This part is the end of a robot arm: it joins the last reducer to whatever tool the user fits. The tool side must follow ISO 9409-1-31.5-4-M5: a 40 mm pilot, a 20 mm recess, four M5 threads on a 31.5 mm circle and a 5 mm pin hole on the same circle.

From the tool face, the reducer's output face lies 15 mm back. It is a 32 mm disc that stands 3.5 mm out of the reducer's case, with four M3 threads, 6 mm deep, on a 13 mm circle at 45° to the pin hole's direction. A radial slot for a 3 mm dowel, 4 mm deep, lies 11 mm from the axis, opposite the pin hole. A shaft seal for 40 mm, in the wrist's 58 mm bore, rubs between 7 and 14 mm back.

Peak torque is 8.3 N m. The tool side carries 3 kg plus a 1.8 kg gripper. Tools will be changed often. Make 400 a year.

One 40 mm diameter does two jobs: its front end is the tool's pilot and its rear end is the seal's track. I turn both in one chucking with the recess, so that they run true together. C45 stands the repeated bolting and the rubbing lip, and nickel keeps it from rusting.

The M3 screws must go in from the tool side without standing in the tool's way. They sit in the floor of the 6 mm deep recess, in 6 mm counterbores 3.2 mm deep, which leaves 5.8 mm of steel under their heads.

At the back a rim 2 mm high fits over the reducer's 32 mm disc and centres the flange.

Four M3 at about 2.5 kN grip 4 × 2.5 kN × 0.15 × 6.5 mm = 9.8 N m, close to the 8.3 N m peak. The 3 mm dowel, pressed 5 mm deep, sets the angle and backs up that grip.

The part in CadQuery (millimetres):

```python
"""Tool flange."""

import cadquery as cq

PITCH = {2.5: 0.45, 3: 0.5, 4: 0.7, 5: 0.8, 6: 1, 8: 1.25, 12: 1.5, 25: 1.5}
CLEARANCE = {2.5: 2.9, 3: 3.4, 4: 4.5, 5: 5.5, 6: 6.6, 8: 9}
LEAD_IN = 0.5
SLIP = 0.03  # a pilot is this much under its bore
TIGHT = 0.02  # a reamed hole that grips a pin is this much under it

# the output face of the size 11 strain wave unit
OUT_D, OUT_PCD, OUT_SCREW, OUT_SCREWS = 32, 13, 3, 4
OUTPUT_SUNK = 2
PIN_L = {3: 8, 4: 10, 5: 12}  # a dowel as thick as the screws beside it clocks each case and output; it stands one diameter proud of its link
OUTPUT_PIN = (5 - OUT_D / 2, 0)

TOOL_D, TOOL_T = 40, 15  # ISO 9409-1-31.5-4-M5
TOOL_RECESS, TOOL_RECESS_DEPTH, TOOL_PIN = 20, 6, (15.75, 0)
TOOL_PCD, TOOL_SCREW, TOOL_SCREWS, TOOL_SCREW_DEPTH = 31.5, 5, 4, 8
TOOL_PIN_D, TOOL_PIN_DEPTH = 5, 7


def core_depth(d, depth):
    """How deep the tap drill goes in a blind hole."""
    return depth + 3 * PITCH[d]


def tool_flange_outline():
    recess, outside, pilot, back, c = TOOL_RECESS / 2, TOOL_D / 2, OUT_D / 2 + SLIP / 2, TOOL_T + OUTPUT_SUNK, LEAD_IN
    return [
        (0, TOOL_RECESS_DEPTH), (recess, TOOL_RECESS_DEPTH), (recess, c), (recess + c, 0), (outside - c, 0), (outside, c),
        (outside, back - 1), (outside - c, back), (pilot + c, back), (pilot, back - c), (pilot, TOOL_T), (0, TOOL_T),
    ]


flange = cq.Workplane("XZ").polyline(tool_flange_outline()).close().revolve(360, (0, 0, 0), (0, 1, 0))

# tapped holes and dowel hole for the tool
flange = (
    flange.copyWorkplane(cq.Workplane("XY"))
    .polarArray(TOOL_PCD / 2, 45, 360, TOOL_SCREWS)
    .circle(TOOL_SCREW / 2)
    .cutBlind(TOOL_SCREW_DEPTH)
    .polarArray(TOOL_PCD / 2, 45, 360, TOOL_SCREWS)
    .circle((TOOL_SCREW - PITCH[TOOL_SCREW]) / 2)
    .cutBlind(core_depth(TOOL_SCREW, TOOL_SCREW_DEPTH))
    .pushPoints([TOOL_PIN])
    .circle(TOOL_PIN_D / 2)
    .cutBlind(TOOL_PIN_DEPTH)
    .pushPoints([TOOL_PIN])
    .circle((TOOL_PIN_D - 0.2) / 2)
    .cutBlind(TOOL_PIN_DEPTH + 1)
)

# sunk screw holes to the output, from the floor of the recess
flange = (
    flange.copyWorkplane(cq.Workplane("XY", origin=(0, 0, TOOL_RECESS_DEPTH)))
    .polarArray(OUT_PCD / 2, 180 / OUT_SCREWS, 360, OUT_SCREWS)
    .circle(6 / 2)
    .cutBlind(3.2)
    .polarArray(OUT_PCD / 2, 180 / OUT_SCREWS, 360, OUT_SCREWS)
    .circle(CLEARANCE[OUT_SCREW] / 2)
    .cutBlind(TOOL_T - TOOL_RECESS_DEPTH)
)

# dowel hole that clocks the flange on the output
flange = (
    flange.copyWorkplane(cq.Workplane("XY", origin=(0, 0, TOOL_T)))
    .pushPoints([OUTPUT_PIN])
    .circle((OUT_SCREW - TIGHT) / 2)
    .cutBlind(-(PIN_L[OUT_SCREW] - OUT_SCREW))
    .pushPoints([OUTPUT_PIN])
    .circle((OUT_SCREW - 0.2) / 2)
    .cutBlind(-(PIN_L[OUT_SCREW] - OUT_SCREW + 1))
)

result = flange
```
